- Top of the rotating outer half of a small drone motor; it carries the propeller.
- Datum: motor axis, z = 0 at the motor's mounting face.
- Shaft below: a 3.01 mm head to press in, from a 4 mm collar at z = 12.2 up to z = 15.8.
- Steel ring outside: 18 mm across, top face at z = 11.5, with a 17 mm counterbore 1.45 mm deep.
- Twelve magnets in that ring, 3.2 mm wide, tops at z = 10.7, need even spacing.
- Fixed coils reach z = 11.7 and need cooling air.
- Propeller above: 5 mm bore with a 0.5 mm chamfer at its foot, hub 7.5 mm high, clamped by an M5 lock nut 6.5 mm high.
- 35,000 rpm, 0.043 N m, 3.9 N of thrust. The magnets run 0.2 mm from the stator, so ring and shaft must be concentric.
- 8,000 a year.

Shaft, ring and propeller must share one axis, so I make their three seats in one piece, turned from 7075-T6 aluminium and then milled. A separate propeller adapter would add its own run-out.

The stud is 14 mm long, hub plus nut. Its lower 6 mm stay plain to centre the propeller, and the M5 thread fills the top 8 mm, right through the nut's insert. The shaft's bore runs just into the stud's foot and leaves 1 mm of wall there, so a 0.4 mm fillet eases the corner.

The roof lies on the shaft's collar, 0.5 mm over the coils. Four spokes, 1.3 mm wide, leave the rest open to air. At 6 mm radius each carries only 0.043 / 0.006 / 4 = 1.8 N of drive.

A 16.98 mm spigot centres the ring with 0.02 mm of play. Twelve pockets in its mouth, 3.25 mm wide and 0.5 deep, space the magnets.

The part in build123d (millimetres):

```python
"""Bell."""

from build123d import *

SEAT_PLAY = 0.02
RING_D, RING_Z, RING_H = 18, 4.6, 6.9
RING_SEAT_D = 17
MAGNETS = 12
MAGNET_W = 3.2
POCKET_W, POCKET_H = MAGNET_W + 0.05, 0.5  # the teeth between these pockets of the bell space the magnets
RIM_Z = RING_Z + RING_H
SPIGOT_H, SPIGOT_BORE, BELL_ROOF_Z, BELL_ROOF_D = 1.3, 15.4, 12.2, 12.8
MOUTH_Z = RIM_Z - SPIGOT_H
RIM_H, RIM_IN_D, HUB_D, HUB_Z, PROP_SEAT_Z = 0.8, 16, 9.2, 14.6, 15.5
SPOKES, SPOKE_W, VENT_IN_R, VENT_OUT_R, BELL_VENT_R = 4, 1.3, 4.7, 7.6, 1.1
STUD_D = 5
STUD_L = 14
STUD_LEAD, STUD_ROOT_R = 0.5, 0.4
SHAFT_HEAD_D = 3
BORE_LEAD = 0.2
REAM_TOP, DRILL_TOP = 16.3, 17
BREAK = 0.3


def turned(profile):
    """A solid about z from its half section (radius, height)."""
    with BuildPart(mode=Mode.PRIVATE) as piece:
        with BuildSketch(Plane.XZ) as section:
            Polygon(*profile, align=None)
        revolve(section.sketch, Axis.Z)
    return piece.part


SPIGOT_D = RING_SEAT_D - SEAT_PLAY
STUD_TOP = PROP_SEAT_Z + STUD_L
BELL_OUTSIDE = [(STUD_D / 2 - STUD_LEAD, STUD_TOP), (STUD_D / 2, STUD_TOP - STUD_LEAD), (STUD_D / 2, PROP_SEAT_Z), (HUB_D / 2, PROP_SEAT_Z), (HUB_D / 2, HUB_Z),
                (RIM_IN_D / 2, RIM_Z + RIM_H), (RING_D / 2 - BREAK, RIM_Z + RIM_H), (RING_D / 2, RIM_Z + RIM_H - BREAK), (RING_D / 2, RIM_Z),
                (SPIGOT_D / 2, RIM_Z), (SPIGOT_D / 2, MOUTH_Z + BREAK), (SPIGOT_D / 2 - BREAK, MOUTH_Z)]
BELL_INSIDE = [(SPIGOT_BORE / 2, MOUTH_Z), (SPIGOT_BORE / 2, RIM_Z - BREAK / 2), (BELL_ROOF_D / 2, BELL_ROOF_Z), (SHAFT_HEAD_D / 2 + BORE_LEAD, BELL_ROOF_Z),
               (SHAFT_HEAD_D / 2, BELL_ROOF_Z + BORE_LEAD), (SHAFT_HEAD_D / 2, REAM_TOP), (SHAFT_HEAD_D / 2 - 0.1, REAM_TOP), (SHAFT_HEAD_D / 2 - 0.1, DRILL_TOP), (0, DRILL_TOP)]


def bell_windows():
    with BuildSketch(mode=Mode.PRIVATE) as windows:
        Circle(VENT_OUT_R)
        Circle(VENT_IN_R, mode=Mode.SUBTRACT)
        with PolarLocations(RING_D / 4, SPOKES):
            Rectangle(RING_D / 2, SPOKE_W, mode=Mode.SUBTRACT)
        fillet(windows.vertices(), BELL_VENT_R)
    return windows.sketch


with BuildPart() as bell:
    add(turned([(0, STUD_TOP), *BELL_OUTSIDE, *BELL_INSIDE]))
    root = bell.edges().filter_by(GeomType.CIRCLE).filter_by_position(Axis.Z, PROP_SEAT_Z - 0.1, PROP_SEAT_Z + 0.1).sort_by(SortBy.RADIUS)[0]
    fillet(root, STUD_ROOT_R)
    extrude(bell_windows(), amount=PROP_SEAT_Z, mode=Mode.SUBTRACT)
    with BuildSketch(Plane.XY.offset(MOUTH_Z)):
        with PolarLocations(SPIGOT_BORE / 2, MAGNETS):
            Rectangle(2 * (SPIGOT_D - SPIGOT_BORE), POCKET_W)
    extrude(amount=POCKET_H, mode=Mode.SUBTRACT)

result = bell.part
```
